Under each thin steel shelf of a robot's carton rack two cross members keep the sheet from sagging; this is one of them. It spans between two lengthwise tubes, 15 mm square, whose inner faces are 315 mm apart and whose tops touch the shelf's underside. The shelf's folded edges hang 20.8 mm below that underside, and nothing should show beneath them. In the worst case the shelf's whole 490 N stands on the middle of one member. Two shelves to a robot make 1,200 pieces a year.

490 N on the middle of a 315 mm span make 38.6 N m if the ends are taken as free to turn. Box section of 15 x 15 x 1.2 mm with rounded corners has a section modulus of about 247 mm³, so it sees 156 MPa, and S235 bears 235. Flat bar of the same height would be over half as heavy again for the same stiffness.

The section has the height of the tubes it meets, so tops and undersides lie flush. The sheet rests on all of them, and the rib ends above the shelf's edge.

The ends are sawn square at 315 mm and welded to the side tubes. There are no holes or notches, so a saw with a stop makes the whole piece.

The part in build123d (millimetres):

```python
"""Shelf rib."""

from build123d import *

RACK_Y = 167
BAR = 15
BAR_WALL = 1.2
BAR_R = 3
STRINGER_Y = RACK_Y - 2
w = BAR
h = BAR
wall = BAR_WALL
r = BAR_R
length = 2 * STRINGER_Y - BAR

with BuildPart() as stock:
    with BuildSketch():
        for inset, mode in ((0, Mode.ADD), (wall, Mode.SUBTRACT)):
            if r > inset:
                RectangleRounded(w - 2 * inset, h - 2 * inset, r - inset, mode=mode)
            else:
                Rectangle(w - 2 * inset, h - 2 * inset, mode=mode)
    extrude(amount=length)

result = stock.part
```
